Two diaphragm pumps of about 0.3 kg each hang under a spray drone's plastic tank, and this part carries both. The datum is midway between the pumps, at the height of their mounting faces; x runs across the craft. The pumps come up from below on M3 screws at x = ±60 and ±82, y = ±24. Their heads are 40 mm wide and reach from x = ±90 to ±112, 1 mm below the mounting faces. The tank has two feet whose faces are 30 mm higher, from x = ±92 to ±116 and 58 mm wide, with M4 threads at x = ±103, y = ±16. Between the feet the tank's belly hangs down to 5 mm above the mounting faces; it is flat out to x = ±50 and slopes up to the feet from there. These threads can stray by 1.5 mm across the craft. The tank's outlet comes down at x = 0, y = 12. Its flange, 26 mm across, ends 2.5 mm above the mounting faces; below the mounting faces it is 30 mm long in x and 14 mm wide, and it is already fitted when this part goes on from below. Pumps vibrate at 3,000 rpm, and everything gets sprayed and washed. We make 1,000 drones a year.

The pumps sit 30 mm below the tank's feet, so the part is a shallow trough whose ends fold back in under them. I cut it from 2 mm 5052-H32, which bends without cracking, and make four bends of 2 mm inside radius. A casting die for 1,000 simple brackets isn't needed.

The trough is 236 mm long, 60 mm wide and 30 mm high, just over the feet. The returns are 22 mm long, so they pass the tank's belly with 4 mm free on each side, and take the M4 screws in slots of 6 × 4.8 mm. The slots' 2 mm of play across the craft covers the threads' 1.5 mm of stray. Below each slot an 8 mm hole in the floor lets the screw and key through. The pumps' heads cover these holes, so the bracket is screwed to the tank before the pumps go on.

Eight 4.2 mm holes take clinch nuts, so the pumps' screws go in from below with nobody holding a nut inside the trough. A window of 40 × 18 mm passes over the outlet with 5 mm free at its ends and 2 mm at its sides. The outlet's flange stays above the floor, with only 0.5 mm between them.

The model, in CadQuery:

```python
"""Pump bracket. A shallow trough with both ends folded back in; z = 0 is its underside."""

import cadquery as cq

PUMP_Y = -2
PUMP_FOOT_Z = 128
PUMP_NUT_X = 103
PUMP_NUT_YS = (-16, 16)
OUTLET_Y = 10
SHEET, SHEET_R, CLINCH_D = 2, 2, 4.2
PUMP_SLOT = (6, 4.8)
PUMP_X = 112
PUMP_PLATE_Z = 98
PUMP_PLATE_HALF = 118
PUMP_PLATE_WIDE = 60
PUMP_RETURN = 22
PUMP_SCREWS = [(x, y) for x in (30, 52) for y in (-24, 24)]


def pump_screw_points():
    return [(side * (PUMP_X - x), side * y) for side in (-1, 1) for x, y in PUMP_SCREWS]


def outlet_window():
    return (
        cq.Workplane("XY", origin=(0, OUTLET_Y - PUMP_Y, 0))
        .rect(40, 18)
        .extrude(SHEET)
        .edges("|Z")
        .fillet(4)
    )


high, half, tip = PUMP_FOOT_Z - PUMP_PLATE_Z, PUMP_PLATE_HALF, PUMP_PLATE_HALF - PUMP_RETURN
screws = [(x, y) for x in (-PUMP_NUT_X, PUMP_NUT_X) for y in PUMP_NUT_YS]

outside = (
    cq.Workplane("XY")
    .box(2 * half, PUMP_PLATE_WIDE, high, centered=(True, True, False))
    .edges("|Y")
    .fillet(SHEET + SHEET_R)
)
inside = (
    cq.Workplane("XY", origin=(0, 0, SHEET))
    .box(2 * (half - SHEET), PUMP_PLATE_WIDE, high - 2 * SHEET, centered=(True, True, False))
    .edges("|Y")
    .fillet(SHEET_R)
)
top = cq.Workplane("XY", origin=(0, 0, high))
opening = top.rect(2 * tip, PUMP_PLATE_WIDE).extrude(-SHEET)
slots = top.pushPoints(screws).slot2D(*PUMP_SLOT).extrude(-SHEET)
nut_holes = cq.Workplane("XY").pushPoints(screws).circle(8 / 2).extrude(SHEET)
screw_holes = cq.Workplane("XY").pushPoints(pump_screw_points()).circle(CLINCH_D / 2).extrude(SHEET)

result = (
    outside.cut(inside)
    .cut(opening)
    .cut(outlet_window())
    .cut(slots)
    .cut(nut_holes)
    .cut(screw_holes)
)
```
